The last gear of a robot vacuum's brush drive turns the brush at 1,200 rpm with 0.07 N m, and 0.35 N m in a jam. Heights count from the outer face of the gear case's floor: the floor is 2 mm thick with a 12.45 mm hole, the cover lies from 11.3 to 13.3 mm with a 4.2 mm hole, and both are PA6. A 24-tooth acetal gear of module 0.6 and shift +0.3 drives it from 21 mm away, with teeth from 6.5 to 11 mm and, in one piece with them, a 28.4 mm wheel from 2.5 to 6.5 mm; from below, the brush's 6.85 mm square end reaches up to 4 mm and is pulled out by the owner for cleaning. Hair and dust are all around; 60,000 a year.

Centres 21 mm apart at module 0.6 make 70 teeth, so this gear has 46, with a shift of −0.3 to suit its mate.

It is moulded in acetal, which runs well on PA6, so the gear is its own bearing. A hub of about 12.2 mm turns in the floor's hole and a 4 mm stub in the cover's. No pin, bush or ball bearing is needed. Along its axis the gear has 0.4 mm of play each way, between the cover and its mate's large wheel, which keeps it in mesh when the brush is pulled out. The hub clears that wheel's teeth by 0.6 mm.

The hub is that wide because it holds the brush's socket: 7.2 mm square at its mouth, which leaves about 0.18 mm a side there and 0.13 mm at the tip of the brush's end for easy refitting, and 9.1 mm deep. The brush's end enters it by 4.5 mm. The socket is closed at the top, so hair can't pass through it into the gears.

The teeth are 4 mm wide. In a jam they carry 350 / 13.8 = 25 N. Their mate is acetal too, a pair that wears and squeals when dry, so the teeth must be greased at assembly. The web is recessed by 1 mm on both sides, which keeps the moulding's thickness even and the rim round.

CAD program (FreeCAD, mm):

```python
"""Roller gear."""

import FreeCAD as App
import Part
from FreeCAD import Vector
from math import acos, cos, degrees, radians, sin, tan

DRAFT = 0.6
RIB_R = 0.8
GEAR_M, GEAR_SHIFT, BACKLASH, GEAR_W = 0.6, 0.3, 0.14, 4
WHEEL_TEETH = 46
LEVELS = (2.5, 6.9, 11.3)  # where gears start, from the outer face of the case's floor; this one has the second
CASE_SHALLOW = 11.3


def polar(r, angle, x=0, y=0, z=0):
    return Vector(x + r * cos(radians(angle)), y + r * sin(radians(angle)), z)


def cone(d, start, end, lean=DRAFT):
    """A round prism from start to end, its side leaning in by lean, or out if lean is negative."""
    height = abs(end - start)
    way = Vector(0, 0, 1 if end > start else -1)
    return Part.makeCone(d / 2, d / 2 - height * tan(radians(lean)), height, Vector(0, 0, start), way)


def rounded_square(w, r, z):
    c = w / 2 - r
    edges = []
    for k, (x, y) in enumerate([(c, c), (-c, c), (-c, -c), (c, -c)]):
        a, b, d = [polar(r, 90 * k + turn, x, y, z) for turn in (0, 45, 90)]
        following = polar(r, 90 * (k + 1), -y, x, z)
        edges += [Part.Arc(a, b, d).toShape(), Part.LineSegment(d, following).toShape()]
    return Part.Wire(edges)


def teeth(count):
    """Involute teeth. A pinion has a tooth on its x axis and a wheel has a gap there."""
    shift, phase = (-GEAR_SHIFT, 180 / count) if count == WHEEL_TEETH else (GEAR_SHIFT, 0)
    pitch, pressure = GEAR_M * count / 2, radians(20)
    base, root, tip = pitch * cos(pressure), pitch + GEAR_M * (shift - 1.25), pitch + GEAR_M * (shift + 1)
    involute = lambda a: tan(a) - a
    thick = GEAR_M * (radians(90) + 2 * shift * tan(pressure)) - BACKLASH / 2
    half = lambda r: degrees(thick / 2 / pitch + involute(pressure) - involute(acos(min(base / r, 1))))
    start = max(base, root + 0.15)
    middle = start + 0.4 * (tip - start)
    edges = []
    for k in range(count):
        at = lambda r, way, n=k: polar(r, phase + 360 * n / count + way * half(r))
        edges += [
            Part.LineSegment(at(root, -1), at(start, -1)).toShape(),
            Part.Arc(at(start, -1), at(middle, -1), at(tip, -1)).toShape(),
            Part.LineSegment(at(tip, -1), at(tip, 1)).toShape(),
            Part.Arc(at(tip, 1), at(middle, 1), at(start, 1)).toShape(),
            Part.LineSegment(at(start, 1), at(root, 1)).toShape(),
            Part.LineSegment(at(root, 1), at(root, -1, (k + 1) % count)).toShape(),
        ]
    return Part.Face(Part.Wire(edges))


def gear_wheel(z, hub):
    """A 46-tooth rim on a thin web."""
    wheel = teeth(WHEEL_TEETH).translated(Vector(0, 0, z)).extrude(Vector(0, 0, GEAR_W))
    for start, end in ((z, z + 1), (z + GEAR_W, z + GEAR_W - 1)):
        web = cone(22.4, start, end, 10).cut(cone(hub, start, end, -10))
        wheel = wheel.cut(web)
    return wheel


part = gear_wheel(LEVELS[1], 11.6)
part = part.fuse(cone(12.3, LEVELS[1] + 1, -0.5)).removeSplitter()

# the inside corners on both floors of the web
floors = (LEVELS[1] + 1, LEVELS[1] + GEAR_W - 1)
corners = [
    e for e in part.Edges
    if isinstance(e.Curve, Part.Circle) and any(abs(e.CenterOfMass.z - z) < 1e-3 for z in floors)
]
part = part.makeFillet(RIB_R, corners)

lean = (8.6 + 0.5) * tan(radians(DRAFT))
socket = Part.makeLoft([rounded_square(7.2, 0.6, -0.5), rounded_square(7.2 - 2 * lean, 0.6 - lean, 8.6)], True, True)
part = part.cut(socket)

pin_start = LEVELS[1] + GEAR_W
pin = Part.makeCylinder(2, CASE_SHALLOW + 2 - pin_start, Vector(0, 0, pin_start))
part = part.fuse(pin).removeSplitter()

result = part
Part.show(result)
```
